The steered tail wheel of a robotic mower is turned by a gear on its stem. This is that gear.

- Datum: upper face of the stem bearing's inner ring; heights in mm
- Stem: 12 in diameter with flats 10 apart, up to 21.5; M10 above, with nut and washer that clamp the gear to the ring
- A fixed plate lies between, its top at 8, with a 23 hole round the stem
- Pinion: sintered steel, 24 teeth, module 1.25, 20°, from 14 to 22; its axis is 40 from the stem
- Torque on the stem: 2 N·m rated, 4 N·m peak
- Travel: ±100°, slow, many times an hour
- Dry, inside a sealed box; no greasing in service
- Yearly need: 20,000

A 40 mm centre distance and 24 teeth on the pinion leave 40 teeth here, on a 50 mm pitch circle. At 4 N·m the teeth carry 160 N. Over 8 mm of width that is about 41 MPa at the root, and half that at rated torque. Acetal bears this and runs dry on steel, so I mould it, teeth included.

The stem's flats decide the hub. If only the 8 mm of the toothed part gripped them, the peak torque would press with about 70 MPa, too much for acetal. The hub therefore runs down through the plate to the bearing, 22 mm in all, and the pressure falls to about 25 MPa once the bore has bedded in along its length. It is 17.4 mm thick, well inside the 23 mm hole.

A 3 mm web with six ribs joins hub and rim, which keeps the sections thin. The bore widens slightly to both ends so that its cores draw.

CAD program (build123d, mm):

```python
"""Steering gear. z = 0 is the lower face of its teeth, 14 above the bearing's inner ring; z points up."""

import math
from build123d import *

DRAFT = 1.0
JOURNAL = 12.0
BEARING_Z = (5.0, 21.0)
FLATS = 10.0
CASE_Z = 189.0
MODULE = 1.25
GEAR_TEETH = 40
GEAR_Z = 198.0
GEAR_W = 8.0


def lean(height, draft=DRAFT):
    return abs(height) * math.tan(math.radians(draft))


def oblong(x0, x1, y0, y1, r=0):
    return [(x0, y0, r), (x1, y0, r), (x1, y1, r), (x0, y1, r)]


def outline(corners, grow=0.0, z=0.0):
    """A closed wire through anticlockwise corners (x, y, radius), grown all round."""
    points, runs = [Vector(x, y, z) for x, y, _ in corners], []
    for k, p in enumerate(points):
        u, v = (p - points[k - 1]).normalized(), (points[(k + 1) % len(points)] - p).normalized()
        turn = math.atan2(u.cross(v).Z, u.dot(v))
        out = (u + v).normalized().cross(Vector(0, 0, 1))
        p, r = p + out * (grow / math.cos(turn / 2)), corners[k][2] and max(corners[k][2] + grow * math.copysign(1, turn), 0.5)
        back = r * abs(math.tan(turn / 2))
        runs.append((p - u * back, p - out * math.copysign(r / math.cos(turn / 2) - r, turn), p + v * back) if r else (p,))
    edges = []
    for k, run in enumerate(runs):
        edges += [Edge.make_three_point_arc(*run)] if len(run) == 3 else []
        edges.append(Edge.make_line(run[-1], runs[(k + 1) % len(runs)][0]))
        assert (edges[-1] % 0).dot(points[(k + 1) % len(runs)] - points[k]) > 0, f"the radii at {corners[k]} overlap"
    return Wire(edges)


def stack(corners, levels):
    """A solid through one outline at levels (z, grown by)."""
    return Solid.make_loft([outline(corners, grow, z) for z, grow in levels], ruled=True)


def prism(corners, z0, z1, grow=0.0, draft=DRAFT):
    """An outline drawn from z0 to z1, narrowing by the draft on the way."""
    if not draft:
        return Solid.extrude(Face(outline(corners, grow, z0)), (0, 0, z1 - z0))
    return stack(corners, [(z0, grow), (z1, grow - lean(z1 - z0, draft))])


def post(x, y, z0, z1, d, draft=DRAFT):
    """A round pin of diameter d at z0 that narrows toward z1."""
    foot = Plane((x, y, z0), z_dir=(0, 0, z1 - z0))
    return Solid.make_cone(d / 2, d / 2 - lean(z1 - z0, draft), abs(z1 - z0), foot) if draft else Solid.make_cylinder(d / 2, abs(z1 - z0), foot)


def ring_of(count, radius, start=0.0):
    return [(radius * math.cos(a), radius * math.sin(a)) for a in (math.radians(start + 360 * k / count) for k in range(count))]


def join(*shapes):
    add(list(shapes), clean=False)


def cut(*shapes):
    add(list(shapes), mode=Mode.SUBTRACT, clean=False)


def common(a, b):
    return Compound(a.intersect(b).solids())


def rib(a, b, root, tip, t=1.8):
    """A drafted rib from point a to point b of the plan."""
    run = Vector(*b) - Vector(*a)
    return prism(oblong(0, run.length, -t / 2, t / 2), root, tip, 0, 0.6).moved(Location((*a, 0), math.degrees(math.atan2(run.Y, run.X))))


def flatted(d, flats, z0, z1, draft=0.0):
    """A round with two flats, square to x."""
    return common(post(0, 0, z0, z1, d, draft), prism(oblong(-flats / 2, flats / 2, -d, d), z0, z1, 0, draft))


def teeth(count, z0, z1):
    """A spur gear with 20 degree involute teeth, one of them on +x."""
    pitch = MODULE * count / 2
    base, tip, root = pitch * math.cos(math.radians(20)), pitch + MODULE, pitch - 1.25 * MODULE
    roll = lambda r: math.tan(a := math.acos(min(base / r, 1))) - a
    half = lambda r: (math.pi * MODULE / 2 - 0.12) / (2 * pitch) + roll(pitch) - roll(r)
    at = lambda r, a: Vector(r * math.cos(a), r * math.sin(a), z0)
    start, edges = max(base, root), []
    flank = (start, (start + tip) / 2, tip)
    for k in range(count):
        a, step = 2 * math.pi * k / count, 2 * math.pi / count
        edges += [Edge.make_three_point_arc(*(at(r, a + side * half(r)) for r in flank)) for side in (-1, 1)]
        gap = [at(r, angle) for r, angle in ((start, a + half(start)), (root, a + half(start)), (root, a + step - half(start)), (start, a + step - half(start)))]
        edges += [Edge.make_line(at(tip, a - half(tip)), at(tip, a + half(tip))), *(Edge.make_line(p, q) for p, q in zip(gap, gap[1:]) if (p - q).length > 1e-6)]
    return Solid.extrude(Face(Wire(edges)), (0, 0, z1 - z0))


GEAR_HUB = GEAR_Z - CASE_Z + BEARING_Z[0]

with BuildPart() as gear:
    join(teeth(GEAR_TEETH, 0, GEAR_W))
    cut(post(0, 0, -1, GEAR_W - 3, MODULE * GEAR_TEETH - 8, 1))
    join(post(0, 0, GEAR_W - 1, -GEAR_HUB, 17.4, 0.6), *(rib((x * 0.35, y * 0.35), (x, y), GEAR_W - 2, 1) for x, y in ring_of(6, MODULE * GEAR_TEETH / 2 - 3)))
    cut(*(flatted(JOURNAL + 0.05, FLATS + 0.05, 0, z, -0.55) for z in (-GEAR_HUB - 1, GEAR_W + 1)))

result = gear.part
```
